If the controller fails, a carriage runs into the end of its axis at 467 mm/s. Design the soft stop that catches it there; we need 500 a year.

The stop sits round the drive screw, on the screw's axis, in a seat 5 mm deep in the aluminium end block. We will bore the seat to your diameter, but the block's face ends 20.6 mm below the axis. At assembly the block, with the stop already in it, slides over the screw's 28 mm bearings.

The carriage's flat steel end should touch the stop 30 mm before the seat's mouth. Other parts collide 18 mm after that. The energy is about 3.5 J with the rotating parts, while the motor keeps pushing with 339 N. Expect some grease. The stop has to stay in its seat without glue or screws.

A ring round the screw takes the blow centrally, so it is a plain length of tube. The bore is 29 mm. Squeezed in the seat it shrinks to about 28.1 mm, which only just passes the 28 mm bearings. The outside is 38 mm, and its 37.2 mm seat leaves 2 mm of aluminium below it. Length is 35 mm: 5 in the seat and 30 in front.

I choose polyurethane of 90 Shore A, which stands grease and recovers after a blow. I estimate that it gives 7 mm of the 18 available. The work is then 3.5 + 339 × 0.007 = 5.9 J, a mean force of 840 N. Over the ring's 474 mm² that is 1.8 MPa. The travel is still to be tested.

Bought tube only needs cutting to length, with no mould. The seat is bored 0.8 mm under the tube's diameter, so squeeze alone holds it.

CAD program (CadQuery, mm):

```python
"""X far buffer."""

import cadquery as cq

far_l = 35
far_buffer = (38, 29)  # the far buffer passes over the tail's bearings
tube = far_buffer
length = far_l

result = cq.Workplane("XY").circle(tube[0] / 2).circle(tube[1] / 2).extrude(length)
```
